- Covers a small opening in the side of a robot's wrist housing.
- Opening: 32 mm wide, 44 mm high.
- Around it is a flat machined pad, about 63 × 89 mm, centred on the opening.
- Four M6 threads in the pad, at ±18 mm across and ±31 mm up from the centre.
- It keeps cardboard dust out and carries no load beyond a knock.
- Fitters take it off with ordinary tools.
- 400 a year.

Nothing here needs more than a flat plate. It is laser-cut from 3 mm S235, which is stiff enough to lie flat between its screws and to take a knock, then deburred and painted.

At 58 × 84 mm it stays about 2.5 mm inside the pad's edge all round, so no corner stands over to catch a sleeve. It overlaps the opening by 13 mm at the sides and 20 mm above and below. The four 6.6 mm holes lie 11 mm from the edges both ways. Corners are rounded to 8 mm. The plate is symmetrical, so it cannot be put on the wrong way round.

CAD program (CadQuery, mm):

```python
"""Wrist cover."""

import cadquery as cq

METRIC = {3: (0.5, 3.4, 5.5, 2.5), 4: (0.7, 4.5, 7, 3), 5: (0.8, 5.5, 8.5, 4), 6: (1, 6.6, 10, 5), 8: (1.25, 9, 13, 6), 10: (1.5, 11, 16, 8),
          12: (1.75, 13.5, 18, 10), 16: (2, 17.5, 24, 14), 20: (2.5, 22, 30, 17)}
COVER_W = 58
COVER_H = 84
COVER_THICK = 3
CORNERS = [(u, v) for u in (-1, 1) for v in (-1, 1)]
COVER_HOLES = [(u * 18, v * 31) for u, v in CORNERS]

cover = (
    cq.Workplane("XY")
    .box(COVER_W, COVER_H, COVER_THICK, centered=(True, True, False))
    .edges("|Z")
    .fillet(8)
    .faces(">Z")
    .workplane(origin=(0, 0, COVER_THICK))
    .pushPoints(COVER_HOLES)
    .hole(METRIC[6][1])
)

result = cover
```
